A bearing is wanted for the wheel axles of a small classroom robot, 4,000 a year. The axle is a steel hexagon, 3 mm across flats and 3.46 mm over its corners, and it turns at about 100 rpm.

The bearing sits in a 5.0 mm hole in an ABS wall or boss. With the wall's face as datum, the hole is good for 2.2 mm of depth, the first 0.3 mm of it a cone that opens to 5.6 mm at the face. On the other side of that face the next piece on the axle comes within 0.6 mm, and it may push the bearing toward the wall with 60 N when someone pulls a wheel off. If a pupil holds a running wheel from one side, the radial load reaches about 50 N; in normal driving it is a few newtons. Dry indoor use. It has to stay in place without glue.

A hexagon turning in the ABS would scrape the hole open with its corners, so the bearing is brass, turned complete from bar in C360, which cuts cleanly at this size.

The bore is 3.5 mm and leaves 0.04 mm over the corners, enough to turn freely without the wheel wobbling. The body is 5.06 mm in a 5.0 mm hole, and that 0.06 mm of grip holds it. It uses the full 2.2 mm of depth, of which the hole's cone and the body's chamfer leave 1.6 mm to bear: 50 N over 5 x 1.6 mm is 6.3 MPa on the ABS, which is low.

A flange of 6.5 x 0.5 mm takes the 60 N push and spreads it on the wall's face. It leaves 0.1 mm to the next piece, so nothing binds. The body's leading edge is chamfered 0.3 mm to start the press, and the bore has a lead-in at the flange for the axle.

CAD program (build123d, mm):

```python
"""Eyelet. The flange bears on z = 0; the body runs to +z."""

from build123d import *

AXLE_BORE = 3.5
EYELET_SEAT_D, EYELET_GRIP, EYELET_L, EYELET_FLANGE_D, EYELET_FLANGE_T = 5, 0.06, 2.2, 6.5, 0.5
CHAMFER = 0.3
ON_FLOOR = (Align.CENTER, Align.CENTER, Align.MIN)
HANGING = (Align.CENTER, Align.CENTER, Align.MAX)


def lead_in(bore, z=0.0, way=1, depth=CHAMFER, wider=CHAMFER):
    """The cone at the mouth of a bore that runs from z along way."""
    return Solid.make_cone(bore / 2 + wider, bore / 2, depth, Plane((0, 0, z), z_dir=(0, 0, way)))


with BuildPart() as eyelet:
    Cylinder((EYELET_SEAT_D + EYELET_GRIP) / 2, EYELET_L, align=ON_FLOOR)
    chamfer(eyelet.edges().sort_by(Axis.Z)[-1], CHAMFER)
    Cylinder(EYELET_FLANGE_D / 2, EYELET_FLANGE_T, align=HANGING)
    Hole(AXLE_BORE / 2)
    add(lead_in(AXLE_BORE, -EYELET_FLANGE_T), mode=Mode.SUBTRACT)

result = eyelet.part
```
